- Moves spray liquid in a small centrifugal pump: 7 litres a minute, aiming at 2 bar, at 9,000 rpm.
- Datum: the pump chamber's front wall, distances rearward. The chamber is 45 mm across, with a 20 mm inlet in that wall.
- Runs on a fixed 4 mm spindle in two bought carbon bushes, 7 mm outside and 10 mm long, with 13 × 1 mm flanges.
- The flanges run between ceramic washers whose faces lie at 7.8 and 44.2 mm.
- Driven by a ring magnet, 21 mm outside, 12 mm bore, 14 mm long, with a flat 5.2 mm from the axis. It must sit from 29 to 43 mm.
- A fixed ring, 41.6 to 45.8 mm across, starts at 21.4 mm.
- Torque 0.15 N m. Pesticide and fine grit.
- Yearly: 80,000.

Pressure comes from tip speed. Vanes reaching 20.5 mm radius at 9,000 rpm run at 19 m/s, and ρu² is 3.7 bar, so 2 bar asks for a little over half the ideal. That has to be proved on the bench.

I use six straight radial vanes on a 42 mm disc, open at the front. They draw straight out of the mould, and an open wheel passes grit. They stop 1 mm from the front wall. The disc's back is at 19.5 mm, 1.9 mm clear of the fixed ring.

Behind the disc the hub steps down at 29 mm to a 12 mm seat with a flat, by which the magnet drives the wheel. The magnet is trapped between that shoulder and the rear bush's flange, so it needs no glue. The hub runs from 9 to 43 mm; with both flanges on it has 0.4 mm of end play between the washers.

Glass-filled polypropylene takes the chemicals. The bore is reamed to 7 mm after moulding, so that both bushes press in on one line.

CAD program (OpenSCAD, mm):

```openscad
// Impeller. z runs rearward along its axis; the pump chamber's front wall is at z = 41.

$fn = 96;

eps = 0.5;

IMPELLER_Z = [50, 84];
MAGNET_FLAT = 5.2;
PUMP_BUSH_D = 7;

// A rectangular block drawn down from z = start to z = stop, narrowing by the draft on every side.
module drafted_block(size, x, start, stop, draft) {
    depth = start - stop;
    inset = 2 * depth * tan(draft);
    translate([x, 0, start])
        mirror([0, 0, 1])
            linear_extrude(height = depth, scale = [1 - inset / size[0], 1 - inset / size[1]])
                square(size, center = true);
}

module impeller_moulding() {
    difference() {
        union() {
            rotate_extrude()
                polygon([
                    [3.4, IMPELLER_Z[0]], [5.8, IMPELLER_Z[0]], [6, 58], [21, 58],
                    [20.9, 60.5], [7.1, 60.5], [7, 70], [6.09, 70],
                    [5.96, IMPELLER_Z[1]], [3.4, IMPELLER_Z[1]], [3.2, 67]
                ]);
            for (k = [0:5])
                rotate([0, 0, 60 * k])
                    drafted_block([13, 2.4], 14, 58.5, 42.2, 1);
        }
        drafted_block([2, 8], MAGNET_FLAT + 0.9, 85, 70, 0.5);  // flat that the magnet drives
    }
}

module impeller_holes() {
    translate([0, 0, IMPELLER_Z[0] - eps])
        cylinder(d = PUMP_BUSH_D, h = IMPELLER_Z[1] - IMPELLER_Z[0] + 2 * eps);
}

difference() {
    impeller_moulding();
    impeller_holes();
}
```
